Inside an 83 mm robot drive, one part must close the greased gear room and carry both ball bearings of the motor's rotor, which turns at up to 4,400 rpm.

Depths run rearward from a shoulder in the housing, where a 71 mm bore begins. The gear ring, 53 mm across, projects 4.4 mm past the shoulder. The bearings are 17 × 26 × 5, starting at 5.7 mm, and 15 × 24 × 5, starting at 15 mm. They arrive already on the shaft, from the gear side.

Stationary windings start at 3 mm deep and leave 56.6 mm clear inside them. The rotor's magnets start at 6.5 mm, and its drum leaves 41 mm free inside. The drum's web begins at 20.7 mm. The motor's air gap is only 0.6 mm, so the rotor must run true to the housing. Nine per robot, 13,500 a year.

The 0.6 mm air gap decides the process. I turn the part from 7075-T6 bar and cut the rim and both bearing seats in one chucking, so that they share one axis.

The rim is 2 mm thick and 0.08 mm over the 71 mm bore. Pressed against the shoulder, it closes the gear room and holds the part without screws, for which there is no space.

Inside the windings the part forms a cup with a 1.2 mm wall. It takes the projecting gear ring with 0.1 mm to spare all round and stays about 0.5 mm clear of the windings. The gears thus use depth that the windings need anyway.

A neck reaches back to 20 mm, 0.7 mm short of the web. Its seats are 26 and 24 mm, the larger toward the gears, so the shaft with both bearings slides in from that side. The step between them stops the front bearing. Nothing stops the bearings the other way, so both outer rings are bonded into their seats with retaining compound. The neck's wall is 1.5 mm.

The part in build123d (millimetres):

```python
"""Large shield. Z points forward from the drive's output face, so the housing's shoulder lies at z = -24 and depths run toward -Z."""

from types import SimpleNamespace as Sizes
from build123d import *

TIGHT = 0.08  # the pressed rim is so much larger than its bore: twice that seat's tolerance
LEAD = 0.5  # between the cup's floor and the rotor's magnets
LARGE = Sizes(name="Large", od=83, length=63, rim=59.5, lip=1.5, lip_bore=61, sleeve=45, head_at=44.5, side_at=15, notch=(26, 54.5), nose=(70, 1, 7.5), spanner=(3, 38.3, 3),
              bearing=(50, 66, 8), flange=9.5, collar=55, boss=56, pilot=16, pilot_height=2, circle=40, screw=4, pin=4, dowel=10, key=12,
              rings=((60, 68), (49, 53)), ring_stop=61, stages=((11, 21), (24, 28.4)), carrier=1.5, shield=(71, 2),
              front_bearing=(17, 26, 5), rear_bearing=(15, 24, 5), rear_at=39, hub_seat=13.8, shaft_bore=10.8, tube=(10.2, 0.6), tube_steps=(12, 10.5, 9.7), tube_end=54.3,
              stator=(54, 75), stack_at=30.5, stack=20, coil=3.5, rotor_bore=44, drum=(1.5, 30.5), web=1.2,
              rotor_magnet=(34, 44, 2.5), output_magnet=(19, 2), encoders=(10.8, 22), board_at=56, board=1.6, board_hole=16, guide=(0.8, 0.6, 1.2), board_screws=21, bridges=(21.5, 28),
              socket=27, tail=(15, -58), window=((0, 0, 10), (8, -13, 7), (31, -6, 2), (31, 14, 2), (12, 14, 2)), cable=4, phase_pin=1.8, solder=6.4)
SHAFT_COLLAR = 1.2
CUP_WALL = 1.2  # of the shield, round the first stage
NECK_WALL = 1.5  # and round the rotor's bearings


def front_at(s):
    """The rotor's front bearing."""
    return s.stages[1][1] + 0.1 + SHAFT_COLLAR


def shield_outline(s):
    r, cup_in, front, rear = (s.shield[0] + TIGHT) / 2, s.rings[1][1] / 2 + 0.1, s.front_bearing[1] / 2, s.rear_bearing[1] / 2
    face, floor, step, end = -s.stages[1][0], -s.stages[1][1] - 0.3, -front_at(s) - s.front_bearing[2], -s.rear_at - s.rear_bearing[2]
    outside = [(r - 0.3, face), (r, face - 0.3), (r, face - s.shield[1]), (cup_in + CUP_WALL, face - s.shield[1]), (cup_in + CUP_WALL, LEAD - s.stack_at),
               (front + NECK_WALL, LEAD - s.stack_at), (front + NECK_WALL, step - 1), (rear + NECK_WALL, step - 1), (rear + NECK_WALL, end + 0.3), (rear + NECK_WALL - 0.3, end)]
    inside = [(rear, end), (rear, step - 0.3), (rear + 0.3, step), (front, step), (front, floor - 0.3), (front + 0.3, floor), (cup_in, floor), (cup_in, face - 0.3), (cup_in + 0.3, face)]
    return outside, inside


s = LARGE

with BuildPart() as part:
    with BuildSketch(Plane.XZ):
        Polygon(*sum(shield_outline(s), [])[::-1], align=None)
    revolve(axis=Axis.Z)

result = part.part
```
